- Upright that carries the shoulders, arms and head of a tabletop robot. Datum: centre of its lower end, z up.
- Below: stands on a 5 mm steel plate. An M5 × 16 screw comes up through the plate on the axis. A socket 20.4 mm square surrounds it from z = 0 to 36.
- Above: the shoulder beam's socket, 20.4 mm wide, takes it from z = 309 and seats on its end at z = 343. One M5 screw comes down on the axis and reaches 11 mm into it.
- Two more M5 screws come from the rear on the centre plane, at z = 317 and 335, and must pull it against the socket's rear wall.
- Leads are tied along it.
- Load: 6.8 N m fore and aft at the top. The top may move 1.5 mm.
- Indoors; 20 a year.

The two sockets ask for a 20 mm square bar, and the cross screws ask for threads in its side. A standard 20 × 20 section in aluminium 6063-T6 with four 6 mm slots gives both: sliding nuts in the rear slot take the cross screws at any height, so nothing is drilled from the side.

Stiffness decides whether the light section is enough. Its second moment is about 7,570 mm⁴. At 6.8 N m the stress is 6,800 / 757 = 9 MPa, and the top moves 6,800 × 343² / (2 × 70,000 × 7,570) = 0.8 mm, inside the 1.5 mm allowed.

The work is one sawn length of 343 mm and two threads. The section's 4.2 mm core hole is already the tapping size for M5. It is tapped 16 mm deep at each end, which leaves 5 mm beyond the 11 mm that either screw enters.

The part in CadQuery (millimetres):

```python
"""Spine."""

import cadquery as cq

FOOT_H = 4
FLOOR_T = 5
FLOOR_TOP = FOOT_H + FLOOR_T
SPINE = 20
SPINE_BORE = 4.2
SPINE_TOP = 352
SPINE_L, SPINE_THREAD = SPINE_TOP - FLOOR_TOP, 16
SLOT_LIP = 1.8


def spine_section():
    """A 20 x 20 aluminium section with four 6 mm slots."""
    h = SPINE / 2
    slot = [(h, -3), (h - SLOT_LIP, -3), (h - SLOT_LIP, -5.5), (h - 3.4, -5.5), (h - 6, -2.9), (h - 6, 2.9), (h - 3.4, 5.5), (h - SLOT_LIP, 5.5), (h - SLOT_LIP, 3), (h, 3), (h, h)]
    return [p for turn in (lambda u, v: (u, v), lambda u, v: (-v, u), lambda u, v: (-u, -v), lambda u, v: (v, -u)) for p in (turn(*q) for q in slot)]


spine = (
    cq.Workplane("XY")
    .polyline(spine_section()).close()
    .extrude(SPINE_L)
    .cut(cq.Workplane("XY").circle(SPINE_BORE / 2).extrude(SPINE_L))
    .cut(cq.Workplane("XY").circle(5 / 2).extrude(SPINE_THREAD))   # M5
    .cut(cq.Workplane("XY").workplane(offset=SPINE_L).circle(5 / 2).extrude(-SPINE_THREAD))
)

result = spine
```
